Connect the earth contact of a motor's power plug to its aluminium bracket, with no soldered joint. Datum: motor axis and the bracket's bare seat; x across, y up, z forward from the seat.

- The seat is a 6.2 mm spot face centred at (12.5, 0.8). An M2 screw comes through it from behind at (12.5, 0) and reaches 3 mm past it. No tool or nut can be held on the front.
- The plug takes a contact 0.7 mm wide and 0.6 mm thick at x = 3.3, mid-plane z = 3.7. The power contacts end at y = 15.7; earth must mate first.
- A plastic socket, 7.2 mm to each side of the axis, is moulded round the contact's root at y = 10.6.
- Seat and socket may differ slightly in position; tightening must not strain the plastic.
- Free room lies between radii 9.8 and 16.8 mm.
- Section nowhere below a power pin's 0.38 mm².
- Yearly need: 60,000.

One strip from plug to screw leaves a single bolted contact between plug and bracket. It is stamped from 0.6 mm brass C260, which conducts, springs and forms well, and then tinned.

The contact is 0.7 × 0.6 mm, or 0.42 mm², and ends at y = 16.0, so it mates 0.3 mm before the power pins. Its root in the plastic is 1.4 mm wide.

The eye is 4.4 mm wide and 4.1 mm high with rounded corners, and lies within the spot face. Its lower edge is at y = -1.9, so that the lower corners clear the spot face's edge by 0.3 mm. Those of a full 4.4 mm square would clear it by only 0.035 mm, and a slight shift between socket and seat would leave the eye tilted on the 0.2 mm high rim, with a poor earth contact. A drawn collar adds 0.6 mm to the sheet, giving the M2 screw 1.2 mm of thread, or three turns, without a nut.

A 2 mm wide arm joins eye and root. Between y = 3.4 and 6.8 it is cranked at 45° to climb 3.4 mm from the seat to the contact's plane. The thin arm bends when the screw pulls the eye down, which spares the socket.

The model, in CadQuery:

```python
"""Earth link."""

from math import radians, tan
import cadquery as cq

SIDE = 40
FLANGE_L = 6.8
FRAME_L = 27
X_FRAME = -FLANGE_L
X_BRACKET = X_FRAME - FRAME_L
WALL_DEPTH = 13.9
X_WALL = X_BRACKET - WALL_DEPTH
X_PINS, PIN_D, PIN_PITCH, PIN_TIP = -44.2, 0.7, 2.2, 15.7  # 1.5 of air between the pins
PIN_LEVEL = 10.6
PIN_POINT = 0.15
EARTH_T, EARTH_Y, EARTH_TIP = 0.6, 1.5 * PIN_PITCH, PIN_TIP + 0.3  # it makes contact first
EARTH_R, EARTH_ARM_W, EARTH_ROOT_W, EARTH_EYE, EARTH_COLLAR_H = 12.5, 2, 1.4, 4.4, 0.6
EARTH_EYE_LOW = -1.9  # the eye's lower corners stay 0.3 inside the spot face
EARTH_ELBOW, EARTH_CRANK_AT, EARTH_CRANK, EARTH_BEND_R = (8.8, 8), 6.8, 45, 0.6
EARTH_SEAT_DEPTH = 0.2
X_EARTH = X_WALL - EARTH_SEAT_DEPTH
EARTH_RISE = X_PINS - EARTH_T / 2 - X_EARTH
M2 = 2


def lean(depth, draft):
    """How far a face that leans by draft degrees moves sideways over a depth."""
    return depth * tan(radians(draft))


def rounded(corners):
    """A polygon through corners (x, y, radius)."""
    points = [c[:2] for c in corners]
    sketch = cq.Sketch().polygon(points + points[:1])
    for x, y, r in corners:
        if r:
            sketch = sketch.vertices(cq.selectors.NearestToPointSelector((x, y, 0))).fillet(r).reset()
    return sketch


def earth_corners():
    """Seen along the motor: the eye, the arm, the root that lies in the socket, and the contact."""
    eye, arm, finger = EARTH_EYE / 2, EARTH_ARM_W / 2, PIN_D / 2
    low, high, (across, up) = PIN_LEVEL - EARTH_ROOT_W / 2, PIN_LEVEL + EARTH_ROOT_W / 2, EARTH_ELBOW
    return [(EARTH_R - eye, EARTH_EYE_LOW, 1.8), (EARTH_R + eye, EARTH_EYE_LOW, 1.8), (EARTH_R + eye, eye, 0.8), (EARTH_R + arm, eye, 0.3), (EARTH_R + arm, up + 0.4, 1),
            (across + 1.2, high, 1), (EARTH_Y + finger, high, 0), (EARTH_Y + finger, EARTH_TIP - 0.3, 0), (EARTH_Y + finger - PIN_POINT, EARTH_TIP, 0),
            (EARTH_Y - finger + PIN_POINT, EARTH_TIP, 0), (EARTH_Y - finger, EARTH_TIP - 0.3, 0), (EARTH_Y - finger, low, 0.3), (across, low, 0.5),
            (EARTH_R - arm, up - 0.4, 0.5), (EARTH_R - arm, eye, 0.3), (EARTH_R - eye, eye, 0.8)]


def make_earth_link():
    """Its eye lies on z = 0 with a tapped collar; the cranked arm between eye and socket gives, so the screw seats it without strain."""
    inner, outer, shift = EARTH_BEND_R, EARTH_BEND_R + EARTH_T, lean(EARTH_T, EARTH_CRANK / 2)
    foot = EARTH_CRANK_AT - lean(EARTH_RISE, 90 - EARTH_CRANK)
    crank = [(-SIDE, 0, 0), (foot, 0, outer), (EARTH_CRANK_AT, EARTH_RISE, inner), (SIDE, EARTH_RISE, 0),
             (SIDE, EARTH_RISE + EARTH_T, 0), (EARTH_CRANK_AT - shift, EARTH_RISE + EARTH_T, outer), (foot - shift, EARTH_T, inner), (-SIDE, EARTH_T, 0)]
    outline = cq.Workplane("XY").placeSketch(rounded(earth_corners())).extrude(SIDE, both=True)
    collar = cq.Workplane("XY").center(EARTH_R, 0).circle((M2 + EARTH_T) / 2).extrude(EARTH_T + EARTH_COLLAR_H)
    bore = cq.Workplane("XY").center(EARTH_R, 0).circle(M2 / 2).extrude(SIDE, both=True)
    return (
        cq.Workplane("YZ")
        .placeSketch(rounded(crank))
        .extrude(SIDE, both=True)
        .intersect(outline)
        .union(collar)
        .cut(bore)
    )


result = make_earth_link()
```
